The camera head of a crawler turns on this vertical shaft, driven from above by a slipping clutch. Heights count from the upper deck's top.

- Plastic bushes, 12 mm bore: -83 to -77 and -5 to +1.
- The head's block, bored 12, between them, with a tight 4 mm cross pin at -41. The shaft goes in last, from above.
- Clutch: the lowest plate rests at +2. Plates must turn with the shaft, and a pulley of 10.1 mm bore must slip on it. An M10 x 0.75 nut with a set screw, +25.3 to +41, presses the stack with 390 N.
- A current meter with a 10.1 mm socket, 8 deep, sits at +41.5 and is held by a side screw.

The clutch slips at 2.1 N m. The head's weight puts about 50 N on each bush, and the belt up to 110 N more on the upper one. Salt water. Five a year.

Everything is threaded on from above, so the shaft has just two diameters. The lower is 11.95 mm, to run in the bushes, and ends at +2 in a shoulder on which the lowest clutch plate rests. The springs' 390 N press that narrow shoulder with about 17 MPa.

The upper part is 10 mm, with one flat 4 mm from the axis along its full length. The flat turns the clutch plates, seats the nut's set screw and keeps the meter from turning. The M10 x 0.75 thread begins at +27.3, above the pulley, which so slips on a plain surface.

The pin's hole is 4.0 mm, a sliding fit, because the pin is tight in the block. At 2.1 N m it bears 2.1 / 0.012 = 175 N on each side, or 14 MPa of shear.

Turned from cold-drawn 316, it needs no coating that the bushes would wear off.

The part in FreeCAD (millimetres):

```python
"""Pan shaft. It stands along z, upper end up; the upper deck's top, from which the heights count, lies at z = 186."""

import math

import FreeCAD as App
import Part
from FreeCAD import Vector

EDGE = 0.5
CENTRE_D = 2  # centre hole in the upper end
Y = Vector(0, 1, 0)

PULLEY_W = 15
SHAFT_D = 12
CLUTCH_D = 10
CLUTCH_FLAT = 9
DISC_T = 2
LINING_T = 1
SHOULDER = 2
PULLEY_AT = SHOULDER + DISC_T + LINING_T
SPRING_AT = PULLEY_AT + PULLEY_W + LINING_T + DISC_T
SPRINGS, SPRING_H = 6, 1.15  # in series, each pressed 0.2, for 390 N; at the wet linings' friction of 0.25 the clutch slips at 2.1 N m
NUT_L = 15.7
NUT_RECESS = 4.6
NUT_AT = SPRING_AT + SPRINGS * SPRING_H - NUT_RECESS
CLUTCH_END = NUT_AT + NUT_L
DECK_T = 4
TOP_Z = 182
BOTTOM_Z = 104
YOKE_BOTTOM = 110
YOKE_H = 70
BLOCK_PIN = 4
BLOCK_PIN_Z = YOKE_BOTTOM + YOKE_H / 2
DECK_TOP = TOP_Z + DECK_T
METER_SOCKET = 8
PAN_SHAFT_OUT = (BOTTOM_Z - 2, (SHAFT_D - 0.05, DECK_TOP + SHOULDER), (CLUTCH_D, DECK_TOP + CLUTCH_END + 0.5 + METER_SOCKET))


def contour(profile, edge=EDGE):
    """The (diameter, z) corners of a turned profile, with its outer edges chamfered."""
    z, steps, points = profile[0], profile[1:], []
    for k, (d, end) in enumerate(steps):
        beside = [steps[k - 1][0] if k else None, steps[k + 1][0] if k + 1 < len(steps) else None]
        rises = [(d - other) / 2 if other else min(d, 4) for other in beside]
        low, high = (round(max(min(edge, rise / 3, (end - z) / 3, d / 10), 0), 1) for rise in rises)
        points += [(d - 2 * low, z), (d, z + low), (d, end - high), (d - 2 * high, end)]
        z = end
    return list(dict.fromkeys(points))


def half_section(outside):
    """The face that a turned piece is revolved from."""
    corners = contour(outside) + [(0, outside[-1][1]), (0, outside[0])]
    points = [Vector(d / 2, 0, z) for d, z in corners]
    return Part.Face(Part.makePolygon(points + points[:1]))


def centre_hole(profile):
    """In the upper end of a turned profile."""
    depth = CENTRE_D / 2 / math.tan(math.radians(30))
    return Part.makeCone(0, CENTRE_D / 2, depth, Vector(0, 0, profile[-1][1] - depth))


def flat_on(x, start, end):
    """What is milled off a shaft for a flat at x."""
    return Part.makeBox(5, 20, end - start, Vector(x, -10, start))


shaft = half_section(PAN_SHAFT_OUT).revolve(Vector(0, 0, 0), Vector(0, 0, 1), 360)
shaft = shaft.cut(centre_hole(PAN_SHAFT_OUT))
shaft = shaft.cut(flat_on(CLUTCH_FLAT - CLUTCH_D / 2, PAN_SHAFT_OUT[1][1], PAN_SHAFT_OUT[2][1]))
shaft = shaft.cut(Part.makeCylinder(BLOCK_PIN / 2, 2 * SHAFT_D, Vector(0, -SHAFT_D, BLOCK_PIN_Z), Y))

result = shaft.removeSplitter()
Part.show(result)
```
